- Job: carries the rivet's reaction from the nosepiece to the frame of a hand rivet gun, and guides the sliding jaw case.
- Datum: the tip face that the nosepiece seats on; heights go up from it.
- Nosepiece: 10 mm hexagon head, M8 x 0.75 thread ending 7.5 mm above the face, with a slimmer tip beyond.
- Frame: steel floor 1.9 mm thick, underside at 39.5 mm, with a 17.2 mm hole.
- Jaw case: 14 mm across. Its lower end must stop at 8.5 mm. Its hanging pin swings up to 0.7 mm off the axis at a height of 62 mm.
- Load: 4.7 kN in compression, 6.5 kN at times.
- The nose must enter a channel 25 mm wide.
- Used outdoors and in damp vans.
- Quantity: 100,000 a year.

Compression is easy here: an 18.5 mm tube with a 15 mm bore has 92 mm² of wall, so 4.7 kN gives 51 MPa. The bore leaves the jaw case 0.5 mm a side, so it can rock as its pin swings.

The solid end is 8.5 mm thick. It holds the whole thread, and its inner face is the case's stop. The nosepiece's shoulder, not the thread, bears the load on the flat tip. The outside narrows to 15 mm at the tip over 5 mm.

At the top a 17 mm spigot centres the tube in the frame's floor, and the shoulder under it takes the thrust and a ring weld.

The shape has no undercut along its axis, so it is cold extruded from C10C, then drilled, countersunk and tapped. That steel welds well and takes a hard case when it is carbonitrided with the frame. Powder coat covers the outside.

CAD program (FreeCAD, mm):

```python
"""Nose tube."""

import FreeCAD as App
import Part
from FreeCAD import Vector

ROOT_R = 0.6  # inside corners of frame and nose tube, which are quenched
THREAD = 8
NOSE_D, NOSE_L, NOSE_TIP_D, NOSE_CONE, NOSE_EDGE = 18.5, 39.5, 15, 5, 2
NOSE_BORE, NOSE_FLOOR, SPIGOT_D, NOSE_SINK = 15, 8.5, 17, 8.4  # the jaw case has room to rock, and a 27 mm mandrel goes 7 mm into the teeth
FRAME_T = 1.9

NOSE_TIP = [(0, 0), (NOSE_TIP_D / 2, 0), (NOSE_D / 2, NOSE_CONE), (NOSE_D / 2, NOSE_L)]
SPIGOT = [(SPIGOT_D / 2, NOSE_L), (SPIGOT_D / 2, NOSE_L + FRAME_T)]


def circles_at(shape, *heights):
    """Circular edges of the shape at the given heights."""
    return [
        e
        for e in shape.Edges
        if isinstance(e.Curve, Part.Circle)
        and any(abs(e.Curve.Center.z - z) < 1e-4 for z in heights)
    ]


nose_hollow = Part.makeCylinder(
    NOSE_BORE / 2, NOSE_L + FRAME_T - NOSE_FLOOR, Vector(0, 0, NOSE_FLOOR)
)
nose_hollow = nose_hollow.makeFillet(ROOT_R, circles_at(nose_hollow, NOSE_FLOOR))

profile = [*NOSE_TIP, *SPIGOT, (0, NOSE_L + FRAME_T), NOSE_TIP[0]]
tube = Part.Face(Part.makePolygon([Vector(x, 0, z) for x, z in profile]))
tube = tube.revolve(Vector(0, 0, 0), Vector(0, 0, 1), 360)
tube = tube.makeFillet(NOSE_EDGE, circles_at(tube, 0, NOSE_CONE))  # both ends of the nose cone
tube = tube.cut(nose_hollow)

hole = Part.makeCylinder(THREAD / 2, NOSE_L)
sink = Part.makeCone(NOSE_SINK / 2, 0, NOSE_SINK / 2)  # 90 degrees
tube = tube.cut(hole.fuse(sink))

result = tube
Part.show(result)
```
